- The upper or lower plate of a cage that holds two rollers against a crane's mast.
- Datum: the mast's axis, x forward. The mast is 355.6 mm across, and the cage moves round it.
- Roller pins: 45 mm, upright, at x = 215.5 and y = ±100.5. They slide in by hand through both plates.
- Cheeks: 20 mm thick, from x = 160 to 288, inner faces at y = ±188. A front wall, 12 mm thick, ends at x = 300; it is open between y = ±115.
- A bar that retains the pins is held by two M10 screws at x = 252.3, y = ±40.
- Load: 13.5 kN from each pin, directed away from the mast's axis.
- Indoor, dusty. Yearly quantity 400.

Both pins must stand parallel, or the rollers will run skew on the mast. The decks are therefore laser-cut with stock in the pin holes, and the 45 mm bores are made in line through the welded cage.

The plate is 140 × 396 × 12 mm in S355. Its width stops halfway across each cheek, leaving a 10 mm land for an outside fillet. The rear is cut to a radius of 187.8 mm, which clears the mast by 10 mm.

This cut makes the middle the weakest place, with 112 mm of depth left. The pins' forward push bends it by 12.2 kN × 98 mm, about 47 MPa. Between pin hole and cut-out 27 mm of steel remains.

Two M10 threads take the bar's screws. Both decks get them, so that one part serves top and bottom.

CAD program (FreeCAD, mm):

```python
"""Cage deck."""

import FreeCAD as App
import Part
from FreeCAD import Vector
import math

MAST_D = 355.6
MAST_R = MAST_D / 2
HEAD_W = 444
HEAD_T = 12
INNER_W = HEAD_W - 2 * HEAD_T
CAGE_FRONT = 300
CAGE_SHIM_T = 2  # picked from 1 to 3 thick each side, to fit the welded cage to the welded head
CAGE_W = INNER_W - 2 * CAGE_SHIM_T
DECK_W = CAGE_W - 20  # decks and faces leave the cheeks a land for outside fillets
CAGE_REAR, DECK_T, MAST_GAP = 160, 12, 10
ROLLER_D = 120
ROLLER_ANGLE = 25
ROLLER_X = (MAST_R + ROLLER_D / 2) * math.cos(math.radians(ROLLER_ANGLE))
ROLLER_Y = (MAST_R + ROLLER_D / 2) * math.sin(math.radians(ROLLER_ANGLE))
ROLLERS = [(ROLLER_X, -ROLLER_Y), (ROLLER_X, ROLLER_Y)]
BEARING_BORE = 45
KEEPER_W = 40
KEEPER_BITE = 6
KEEPER_THREAD = 10
KEEPER_ROWS = (-40, 40)
KEEPER_X = ROLLER_X + BEARING_BORE / 2 - KEEPER_BITE + 0.3 + KEEPER_W / 2

# Deck outline, with the mast clearance cut into its rear edge
mast_cut_r = MAST_R + MAST_GAP
mast_cut_y = math.sqrt(mast_cut_r**2 - CAGE_REAR**2)
outline = Part.makePolygon([
    Vector(CAGE_REAR, -mast_cut_y, 0),
    Vector(CAGE_REAR, -DECK_W / 2, 0),
    Vector(CAGE_FRONT, -DECK_W / 2, 0),
    Vector(CAGE_FRONT, DECK_W / 2, 0),
    Vector(CAGE_REAR, DECK_W / 2, 0),
    Vector(CAGE_REAR, mast_cut_y, 0),
])
mast_arc = Part.Arc(
    Vector(CAGE_REAR, mast_cut_y, 0),
    Vector(mast_cut_r, 0, 0),
    Vector(CAGE_REAR, -mast_cut_y, 0),
).toShape()
profile = Part.Face(Part.Wire(outline.Edges + [mast_arc]))
deck = profile.extrude(Vector(0, 0, DECK_T))

# Roller pin bores and keeper screw holes
holes = [Part.makeCylinder(BEARING_BORE / 2, DECK_T + 2, Vector(x, y, -1)) for x, y in ROLLERS]
holes += [Part.makeCylinder(KEEPER_THREAD / 2, DECK_T + 2, Vector(KEEPER_X, y, -1)) for y in KEEPER_ROWS]

result = deck.cut(holes)
Part.show(result)
```
